Seen through the end of a glass measuring table, the steel cross bar underneath should disappear behind a clean trim strip. Take the middle of the glass's end edge as datum, with distances outward and heights from the bar's top. The bar runs from −32 to 28, and the machine's rim begins at 34. To left and right the strip meets side trims whose edges are 824 mm apart. The glass's underside is at height 6. Three M8 levelling screws come up at −10, in the middle and 313 mm to each side, carrying rest pads whose undersides are at 2.5. Beside them, at 6, stand three glass clips on M4 screws, which clamp down on the strip. There are two ends to a table and 60 tables a year, so 120 strips.

Nothing has to be bridged at this end, because the rim begins just past the bar. A flat strip is enough: 1.5 mm 5052, laser-cut and powder-coated white, with no bends.

It is 81 mm wide, from −50 to 31. That covers the bar with 18 mm to spare on the inside, where one looks in at a slant through the glass, and leaves 3 mm to the rim. At 823 mm long it has 0.5 mm to each side trim.

The thickness comes from the rest pads: 1.5 mm leaves 1 mm beneath them, so the levelling screws can be set without the pads touching the strip.

Three 9 mm holes pass the levelling screws, and three 4.5 mm holes the clips' M4 screws. The clips hold the strip down, so it needs no fasteners of its own.

CAD program (CadQuery, mm):

```python
"""End border. Y = 0 is the strip's inner edge, 50 mm inside the glass's end edge, and +Y points outward; Z = 0 is the bar's top."""

import cadquery as cq

GLASS_L = 1620
BORDER_T, BORDER_X, BORDER_Y, BORDER_L = 1.5, 412, 760, 1682
ADJUSTER_D = 8
REST_IN = 10
CLIP_XS = (-313, 0, 313)
CLIP_B = 12
CLIP_SCREW_D = 4
METRIC = {2.5: (0.45, 2.9, 4.5, 2, 5), 3: (0.5, 3.4, 5.5, 2.5, 6.5), 4: (0.7, 4.5, 7, 3, 7.5), 5: (0.8, 5.5, 8.5, 4, 9.5),
          6: (1, 6.6, 10, 5, 11), 8: (1.25, 9, 13, 6, 14.5), 10: (1.5, 11, 16, 8, 17.5), 24: (3, 26, 36, 19, 40)}

GLASS_EDGE = GLASS_L / 2 - BORDER_Y
RESTS = [(x, GLASS_EDGE - REST_IN) for x in CLIP_XS]
CLIP_SCREWS = [(x, GLASS_EDGE + CLIP_B / 2) for x in CLIP_XS]

strip = (
    cq.Workplane("XY")
    .box(2 * (BORDER_X - 0.5), BORDER_L / 2 - BORDER_Y, BORDER_T, centered=(True, False, False))
    .faces(">Z")
    .workplane(origin=(0, 0, 0))
    .pushPoints(RESTS)
    .hole(METRIC[ADJUSTER_D][1])
    .faces(">Z")
    .workplane(origin=(0, 0, 0))
    .pushPoints(CLIP_SCREWS)
    .hole(METRIC[CLIP_SCREW_D][1])
)

result = strip
```
